A plastic cart tub gets tipped by lifting a loop at its lower front corner, and that corner needs help from outside. Datum: the line where floor and front wall would meet. The floor runs back level; the wall leans 17.9 degrees forward of upright, and the corner is rounded to 7 mm.

The loop's housing bolts up under your part with two M8 screws through the floor, 18 mm behind the line and 99 mm either side of the middle. Two more go through the wall, 21 mm up it and 54 mm either side. Inside, the wall has stiffening webs at 24, 72 and 120 mm each side.

The worst lift is 770 N, 69 mm ahead of the line. The frame begins 45 mm behind it, and the wall steps outward 68 mm up. We need 30,000 a year.

The lift makes 770 N × 69 mm = 53 N m, which the floor alone would take as a sharp bend at the corner. A steel angle wrapped round the corner carries it up into the front wall.

Its length matters most. At 256 mm it reaches 8 mm past the outermost webs, so all six share the push. Each leg is about 34 mm, which covers its screws and stays clear of the frame and the step.

Sheet 2.5 mm thick gives 53,000 / 267 mm³ = 199 MPa if the whole length shares the bending. Near the two floor screws it will be higher, so the steel is S355 in its cold-forming grade. The inside bend radius of 2.5 mm is tighter than the tub's 7 mm corner, so the bend stays clear of the plastic. It is made in a progressive die, with 9 mm holes and 5 mm corners, and powder coated.

CAD program (OpenSCAD, mm):

```openscad
/*
Latch angle. It wraps the tub's lower front edge. The line where floor and front wall would meet is at x = 434, z = 0; x points forward, z up.
*/

$fn = 96;

SIDES = [-1, 1];
LIGHT_T = 2.5;
M8_HOLE = 9;
CORNER = 5;
TIERS = [[[0, -372, 434, 237, 60, 30], [68, -424, 456, 245, 85, 38]],
         [[68, -436, 468, 256, 95, 48], [142, -489, 486, 263, 115, 50]],
         [[142, -501, 498, 275, 125, 60], [260, -526, 512, 285, 138, 60]]];
RIB_PITCH = 66;
NOSE_X = TIERS[0][0][2];
NOSE_LEAN = atan2(TIERS[0][1][2] - NOSE_X, TIERS[0][1][0]);
LATCH_SCREW_X = 416;
LATCH_SCREW_Y = 1.5 * RIB_PITCH;
NOSE_SCREW_Y = 54;
NOSE_SCREW_UP = 21;
LATCH_Y = 128;
ANGLE_FROM = 400;
ANGLE_H = 34;
ANGLE_Y = LATCH_Y;  // it reaches past the tub's outer gussets
eps = 0.01;

// Points and directions in x and z.
NOSE_NORMAL = [cos(NOSE_LEAN), -sin(NOSE_LEAN)];

ANGLE_KNEE = NOSE_X + LIGHT_T / 2 * tan(45 - NOSE_LEAN / 2);
ANGLE_TOP = [ANGLE_KNEE - ANGLE_H * NOSE_NORMAL[1], ANGLE_H * NOSE_NORMAL[0] - LIGHT_T / 2];
OUTER_TOP = ANGLE_TOP + NOSE_NORMAL * (LIGHT_T / 2);
INNER_TOP = ANGLE_TOP - NOSE_NORMAL * (LIGHT_T / 2);
BEND_CENTRE = [NOSE_X - LIGHT_T * tan(45 - NOSE_LEAN / 2), LIGHT_T];

function arc(centre, r, from, to, steps = 24) =
    [for (i = [0 : steps])
        let (a = from + (to - from) * i / steps)
        centre + r * [cos(a), sin(a)]];

// Waste around the two rounded corners of a free edge.
// The edge lies along y through the origin, the sheet runs to +x.
module corner_waste() {
    linear_extrude(2 * LIGHT_T, center = true)
        difference() {
            translate([-eps, -ANGLE_Y - eps])
                square([CORNER + eps, 2 * (ANGLE_Y + eps)]);
            hull()
                for (s = SIDES)
                    translate([CORNER, s * (ANGLE_Y - CORNER)])
                        circle(CORNER);
        }
}

// A section in x and z that runs along y, with the corners of its two free edges rounded.
module angle() {
    difference() {
        rotate([90, 0, 0])
            linear_extrude(2 * ANGLE_Y, center = true)
                polygon(concat(
                    [[ANGLE_FROM, -LIGHT_T]],
                    arc(BEND_CENTRE, 2 * LIGHT_T, -90, -NOSE_LEAN),
                    [OUTER_TOP, INNER_TOP],
                    arc(BEND_CENTRE, LIGHT_T, -NOSE_LEAN, -90),
                    [[ANGLE_FROM, 0]]
                ));
        translate([ANGLE_FROM, 0, -LIGHT_T / 2])
            corner_waste();
        translate([ANGLE_TOP[0], 0, ANGLE_TOP[1]])
            rotate([0, 90 + NOSE_LEAN, 0])
                corner_waste();
    }
}

module floor_holes() {
    for (s = SIDES)
        translate([LATCH_SCREW_X, s * LATCH_SCREW_Y, 0])
            cylinder(d = M8_HOLE, h = 3 * LIGHT_T, center = true);
}

module nose_holes() {
    translate([NOSE_X, 0, 0])
        rotate([0, 90 + NOSE_LEAN, 0])
            for (s = SIDES)
                translate([-NOSE_SCREW_UP, s * NOSE_SCREW_Y, 0])
                    cylinder(d = M8_HOLE, h = 3 * LIGHT_T, center = true);
}

difference() {
    angle();
    floor_holes();
    nose_holes();
}
```
